Job: hinge one side of a standing platform to a 25.4 mm square post. Datum is the hinge, an M8 cross bolt on the post's axis.

The platform's frame ends in a 25.4 mm round tube. Its axis runs forward 33 mm below datum, and its end butts on the post's front face, 12.7 mm ahead of datum. The platform's deck starts 74 mm ahead.

The platform folds up by 92 degrees. In its highest position it then swings past a fitting on the post that is 30.6 mm wide, and must pass outside it. The fitting starts 22.4 mm above datum there, and its front face is 15.0 mm ahead. At the bolt, though, the hinge should rub on the post: the bolt clamps with 1 kN, and that friction holds the platform folded. The post must be able to slide through when the bolt is out.

Level, each side carries 108 N m, which puts 3.4 kN on the bolt. Mud and salt are normal. We need 40,000 a year, for both sides of the step.

The hinge must be wide enough to pass a 30.6 mm fitting, yet touch a 25.4 mm post. So the ears stand 32.2 mm apart inside, and each has a boss pressed 3.1 mm inward. The boss faces, 17 mm across, are 26.0 mm apart. That leaves 0.3 mm a side for powder, which the bolt's clamp draws up.

The rest is a channel under the tube. Its web runs from the post's face to 73 mm ahead of the bolt, 1 mm short of the deck. The cheeks lean out by 10 degrees, cradle the tube for welding, and straighten at a crease below the ears. Above and below the ears' rear part it is open, so the post slides through.

I use 3.04 mm S355 strip. Bolt bearing is 3,400 / (2 x 3.04 x 8) = 70 MPa. The web's rear edge is flush with the tube's end and butts with it. At 40,000 a year a progressive die makes it, and the symmetrical shape fits both sides.

The model, in OpenSCAD:

```openscad
/*
Hinge bracket. Cradles the end of the frame's tube; its ears reach back to the bolt, and their bosses rub on the post.

The origin is on the web's underside, 48.74 mm below the bolt's axis; ahead is -X, and up is +Z.
*/

$fn = 96;
eps = 0.01;

TUBE = 25.4;
STRIP = 3.04;  // 11 gauge for this bracket
TOP_STRIP = 2.28;  // 13 gauge for the fitting on the post
HOLE = 8.5;  // for the M8 bolt
RIM_DROP = 33;  // the axis of the frame's tube under the bolt
CHEEK_GAP = 0.3;  // two coats of powder, and play that the bolt's clamp draws up
INSIDE = TUBE + 2 * CHEEK_GAP;
TOE_L = 73;
TOE_H = 26;
EAR_FRONT = 38;
EAR = 14;
LOWER_BEND = 9.5;
BOSS_D = 17;
BOSS_H = TOP_STRIP + 0.8;  // bosses hold the ears so wide that they pass outside the fitting
LEAN = 10;  // the cheeks lean out from the tube, up to a crease under the ears
FLOOR = TUBE / 2 * tan(45 - LEAN / 2) + CHEEK_GAP;  // half the web
EAR_IN = INSIDE / 2 + BOSS_H;

// corners are [u, v, radius]
LOWER_FOLDS = [
    [FLOOR, STRIP, LOWER_BEND],
    [EAR_IN, STRIP + (EAR_IN - FLOOR) / tan(LEAN), LOWER_BEND]
];
LOWER_HOLE = [0, STRIP + TUBE / 2 + RIM_DROP];
EAR_TOP = LOWER_HOLE[1] + EAR;
EAR_UNDER = LOWER_HOLE[1] - EAR;
LOWER_CHEEK = [
    [-TUBE / 2, -eps, 0],
    [-TUBE / 2, EAR_UNDER, 8],
    [EAR, EAR_UNDER, 8],
    [EAR, EAR_TOP, 8],
    [-EAR_FRONT, EAR_TOP, 4],
    [-EAR_FRONT, TOE_H, 5],
    [-TOE_L, TOE_H, 8],
    [-TOE_L, -eps, 0]
];

function unit(v) = v / norm(v);

// the points of one corner's arc, or the corner itself if it is sharp
function rounded_corner(before, corner, after) =
    let (
        p = [corner[0], corner[1]],
        r = corner[2],
        d1 = unit(p - [before[0], before[1]]),
        d2 = unit([after[0], after[1]] - p),
        turn = atan2(d1[0] * d2[1] - d1[1] * d2[0], d1 * d2),
        bend = sign(turn) * r,
        center = p - d1 * r * tan(abs(turn) / 2) + bend * [-d1[1], d1[0]],
        heading = atan2(d1[1], d1[0]),
        steps = max(1, ceil(abs(turn) / 360 * $fn))
    )
    r == 0 ? [p] : [
        for (k = [0 : steps])
            let (a = heading + turn * k / steps)
            center + bend * [sin(a), -cos(a)]
    ];

module rounded_polygon(corners) {
    n = len(corners);
    polygon([
        for (i = [0 : n - 1])
            each rounded_corner(corners[(i + n - 1) % n], corners[i], corners[(i + 1) % n])
    ]);
}

module both_sides() {
    for (side = [0, 1])
        mirror([0, side, 0])
            children();
}

// A strip folded to a U: the web lies on z = 0 and runs along x.
module channel(cheek, folds, strip) {
    height = max([for (corner = cheek) corner[1]]);
    half = concat(folds, [[folds[len(folds) - 1][0], height + strip, 0]]);
    room = concat(half, [
        for (i = [len(half) - 1 : -1 : 0]) [-half[i][0], half[i][1], half[i][2]]
    ]);

    intersection() {
        rotate([90, 0, 90])
            linear_extrude(height = 4 * height, center = true)
                difference() {
                    offset(delta = strip) rounded_polygon(room);
                    rounded_polygon(room);
                }
        rotate([90, 0, 0])
            linear_extrude(height = 2 * TUBE, center = true)
                rounded_polygon(cheek);
    }
}

// over a toe, cut square to the leaning cheek
module notch() {
    toe = FLOOR + (TOE_H - STRIP) * tan(LEAN);
    translate([0, -toe, 0])
        rotate([90, 0, 0])
            multmatrix([
                [1, 0, 0, 0],
                [0, 1, -tan(LEAN), 0],
                [0, 0, 1, 0],
                [0, 0, 0, 1]
            ])
                linear_extrude(height = 2 * STRIP * cos(LEAN))
                    difference() {
                        polygon([
                            [-TOE_L - eps, 0],
                            [-EAR_FRONT, 0],
                            [-EAR_FRONT, EAR_TOP],
                            [-TOE_L - eps, EAR_TOP]
                        ]);
                        rounded_polygon(LOWER_CHEEK);
                    }
}

// a 45 degree cone that widens outward and runs on by eps
module boss(top) {
    translate([LOWER_HOLE[0], -top, LOWER_HOLE[1]])
        rotate([90, 0, 0])
            cylinder(h = BOSS_H + eps, r1 = BOSS_D / 2, r2 = BOSS_D / 2 + BOSS_H + eps);
}

module bolt() {
    translate([LOWER_HOLE[0], 0, LOWER_HOLE[1]])
        rotate([90, 0, 0])
            cylinder(h = 2 * TUBE, d = HOLE, center = true);
}

difference() {
    union() {
        channel(LOWER_CHEEK, LOWER_FOLDS, STRIP);
        both_sides() boss(INSIDE / 2);
    }
    both_sides() notch();
    both_sides() boss(INSIDE / 2 + STRIP);
    bolt();
}
```
